We need a short input shaft for a robot's wrist reducer. A belt pulley drives it at one end, and it turns the reducer's wave generator at the other. Annual need: 3,000.

Positions run outward along the shaft's axis from the wrist centre. The wave generator's hub fills 13 to 20 mm. Ball bearings of 8 mm bore sit at 21 to 26 and 34 to 39, with rings between and beside them. The pulley's hub fills 40 to 47.5. Both hubs have 8 mm bores and keyways for 2 × 2 × 6 mm keys, on the same side. Everything from 13 to 47.5 must end up clamped as one stack, and the shaft must slide in through the bearings.

It turns at up to 4,700 rpm and carries 1.1 N m at peak. One end stands in grease, the other in a dry, closed space.

The hubs and bearings all have an 8 mm bore, so a plain pin of one diameter is enough. It is turned from C45, ground to g5 to slide through the bearings, and blackened. On 8 mm, g5 is 7.989 to 7.995 mm. The part as drawn has 7.98, which is 0.009 too small, so the shop drawing must give the fit and not the model's size.

The stack is 34.5 mm long and the shaft 34.2. Being 0.3 mm short, it lets a washer at each end bear on the hubs and squeeze everything between. An M3 thread, 6 mm deep, takes the screw at each end.

Two keyseats, 2 mm wide and 1.2 deep, lie in line under the hubs. A key's straight flank is 4 mm long, so peak torque gives 1,100 / 4 = 275 N on 4.8 mm², or 57 MPa. That is low for C45, which needs no hardening here.

The part in FreeCAD (millimetres):

```python
"""Bend shaft."""

import math
import FreeCAD as App
import Part
from FreeCAD import Vector

SLIDE = 0.02  # comes off the 8 mm bore in the model; the journal's fit is g5, which takes off 0.005 to 0.011
PITCH = {3: 0.5, 4: 0.7, 5: 0.8, 6: 1, 8: 1.25}
DRILL_POINT = 140

MOTOR_REACH = 8.2
KEY_SIZE, KEY_LENGTH, KEY_SUNK = 2, 6, 1.2  # DIN 6885 A, for the 8 mm shaft
TAKE_UP = 0.3  # a shaft ends this far inside its hub, so that the end screw clamps the hub
BEND_UNIT_BACK = 12.5
CUP_SHORT = 0.5
WRIST_WHEEL_BOSS = 2.5
SHAFT_BEARING_BORE = 8
SHIM_WIDTH = 1
FOREARM_FACE = 39
BELT_PLANE = FOREARM_FACE + SHIM_WIDTH + WRIST_WHEEL_BOSS
SHAFT_END = FOREARM_FACE + MOTOR_REACH
BEND_WAVE = BEND_UNIT_BACK + CUP_SHORT


def tap_hole(d, depth, start, direction):
    """A tapped hole with the drilled hole that starts it, from its mouth into the part."""
    drill_r = (d - PITCH[d]) / 2
    drill_depth = depth + 2 * PITCH[d]
    point = drill_r / math.tan(math.radians(DRILL_POINT / 2))
    thread = Part.makeCylinder(d / 2, depth, start, direction)
    drilled = Part.makeCylinder(drill_r, drill_depth, start, direction)
    tip = Part.makeCone(drill_r, 0, point, start + direction * drill_depth, direction)
    return thread.fuse([drilled, tip]).removeSplitter()


def keyseat(shaft_d, start):
    """The keyseat on a shaft's +x side, for a hub that starts at that height."""
    x = shaft_d / 2 - KEY_SUNK
    r = KEY_SIZE / 2
    low = start + TAKE_UP + r
    high = start + TAKE_UP + KEY_LENGTH - r
    outline = Part.Wire([
        Part.LineSegment(Vector(x, r, low), Vector(x, r, high)).toShape(),
        Part.Arc(Vector(x, r, high), Vector(x, 0, high + r), Vector(x, -r, high)).toShape(),
        Part.LineSegment(Vector(x, -r, high), Vector(x, -r, low)).toShape(),
        Part.Arc(Vector(x, -r, low), Vector(x, 0, low - r), Vector(x, r, low)).toShape(),
    ])
    return Part.Face(outline).extrude(Vector(KEY_SIZE, 0, 0))


HUB_START = BELT_PLANE - WRIST_WHEEL_BOSS

shaft = Part.makeCylinder((SHAFT_BEARING_BORE - SLIDE) / 2, SHAFT_END - BEND_WAVE, Vector(0, 0, BEND_WAVE))
shaft = shaft.makeChamfer(0.2, [e for e in shaft.Edges if isinstance(e.Curve, Part.Circle)])

for start in (BEND_WAVE + TAKE_UP, HUB_START):
    shaft = shaft.cut(keyseat(SHAFT_BEARING_BORE, start))

shaft = shaft.cut(tap_hole(3, 6, Vector(0, 0, SHAFT_END), Vector(0, 0, -1)))
shaft = shaft.cut(tap_hole(3, 6, Vector(0, 0, BEND_WAVE), Vector(0, 0, 1)))

result = shaft.removeSplitter()
Part.show(result)
```
